- Core piece of a knee brake in which a magnetic field stiffens fluid between thin steel blades.
- It carries 64 of the blades, each 0.17 mm thick. They must float along the axis but not turn on it. Their inner profile will be cut to match this part.
- The other 63 blades turn round it; their bore is 36.8 mm.
- Inside: a coil, 25.4 mm in diameter, which must stay dry.
- Ends: two steel side plates, 25.43 mm apart, each joined to this part with anaerobic flange sealant, which keeps the fluid from the coil and the bolts. This part sets that distance, which gives each blade its 0.03 mm of fluid.
- On a 30.4 mm circle, three M3 bolts run through the plates and this part at 90°, 210° and 330°. At 30° and 150°, a 3 mm dowel comes through each plate and 7.4 mm into this part.
- Torque: 60 N m.
- The field must pass through the blades, not through this part. Ten a year.

Steel would short-circuit the field between the side plates, so the material has to be non-magnetic: titanium grade 2.

Only 5.7 mm of radius lies between the coil and the turning blades, and bolts must pass through it. I take a 36 mm outside, 0.4 mm clear of those blades, and a 25.6 mm bore. Six shallow scallops drive the blades. They are 2 mm deep and lie at 0°, 60° and so on, so that every bolt and dowel falls in the full wall between two of them. At a scallop, 3.2 mm of wall remains.

At a 17 mm radius, 60 N m is 3.5 kN. Shared over six scallops, 10.9 mm of blade thickness and 2 mm of depth, that is about 27 MPa, low for this metal.

The scallops' 5.5 mm radius suits an ordinary end mill. The length is 25.43 mm, with flat ends to seal against the plates.

CAD program (build123d, mm):

```python
"""Inner spline."""

import math
from build123d import *

DOWEL_FIT = 0.02  # a dowel's hole is reamed so much under where it is pressed, and over where it slips
BLADES, BLADE_T, BLADE_GAP = 127, 0.17, 0.03  # ground on both faces to within 0.002, so that the stack keeps its gaps
STACK = BLADES * BLADE_T + (BLADES + 1) * BLADE_GAP
KEYS = 6
SPLINE = (25.6, 36)
SCALLOP = (21.5, 5.5)
KNEE_BOLT_CIRCLE = 30.4
KNEE_DOWEL = 3


def polar(r, angle):
    return r * math.cos(math.radians(angle)), r * math.sin(math.radians(angle))


def circle(d, count, start=0):
    """Evenly spaced places on a circle."""
    return [polar(d / 2, start + 360 * k / count) for k in range(count)]


def half_section(*points):
    """A turned outline through (diameter, z). A third number is a chamfer at that corner; ("R", radius) between two points is an arc."""
    corners = [p for p in points if p[0] != "R"]
    path = []
    for p in points:
        if p[0] == "R" or len(p) == 2:
            path.append(p if p[0] == "R" else Vector(p[0] / 2, p[1]))
            continue
        k, here = corners.index(p), Vector(p[0] / 2, p[1])
        path += [here + (Vector(q[0] / 2, q[1]) - here).normalized() * p[2] for q in (corners[k - 1], corners[(k + 1) % len(corners)])]
    with BuildSketch(Plane.XZ) as sketch:
        with BuildLine():
            last, radius = path[-1], None
            for p in path:
                if isinstance(p, tuple):
                    radius = p[1]
                    continue
                RadiusArc(last, p, radius) if radius else Line(last, p)
                last, radius = p, None
        make_face()
    return sketch.sketch


def slab(sketch, z0, z1, mode=Mode.ADD, on=Plane.XY):
    extrude(on.offset(z0) * sketch, z1 - z0, dir=on.z_dir, mode=mode)


def top(z):
    return Plane.XY.offset(z)


def sink(face, spots, section):
    spots = [(x, -y) for x, y in spots] if face.z_dir.Z < -0.999 else spots
    tool = Solid.revolve(section.face(), 360, Axis.Z)
    with Locations(*[face.location * Pos(x, y) for x, y in spots]):
        add(tool, mode=Mode.SUBTRACT)


def hole(face, d, depth, spots=((0, 0),), lead_in=0, pilot=None):
    """Holes into a face. pilot: (diameter, further depth) of the drilling under a blind thread or reamed seat."""
    mouth = [(d + 2 * lead_in, 0), (d, -lead_in)] if lead_in else [(d, 0)]
    end = [(0, -depth)]
    if pilot:
        end = [(pilot[0], -depth), (pilot[0], -depth - pilot[1]), (0, -depth - pilot[1] - pilot[0] / 2 * math.tan(math.radians(20)))]
    sink(face, spots, half_section((0, 0), *mouth, (d, -depth), *end))


KNEE_DOWELS = circle(KNEE_BOLT_CIRCLE, 3, 30)[:2]
KNEE_BOLTS = circle(KNEE_BOLT_CIRCLE, 3, 90)


def scalloped(play):
    with BuildSketch() as sketch:
        Circle(SPLINE[1] / 2 + play)
        with PolarLocations(SCALLOP[0], KEYS):
            Circle(SCALLOP[1] - play, mode=Mode.SUBTRACT)
    return sketch.sketch


with BuildPart() as piece:
    slab(scalloped(0), -STACK / 2, STACK / 2)
    hole(top(STACK / 2), SPLINE[0], STACK, lead_in=0.3)
    hole(top(STACK / 2), 3.2, STACK, KNEE_BOLTS)
    hole(top(STACK / 2), KNEE_DOWEL + DOWEL_FIT, STACK, KNEE_DOWELS)

result = piece.part
```
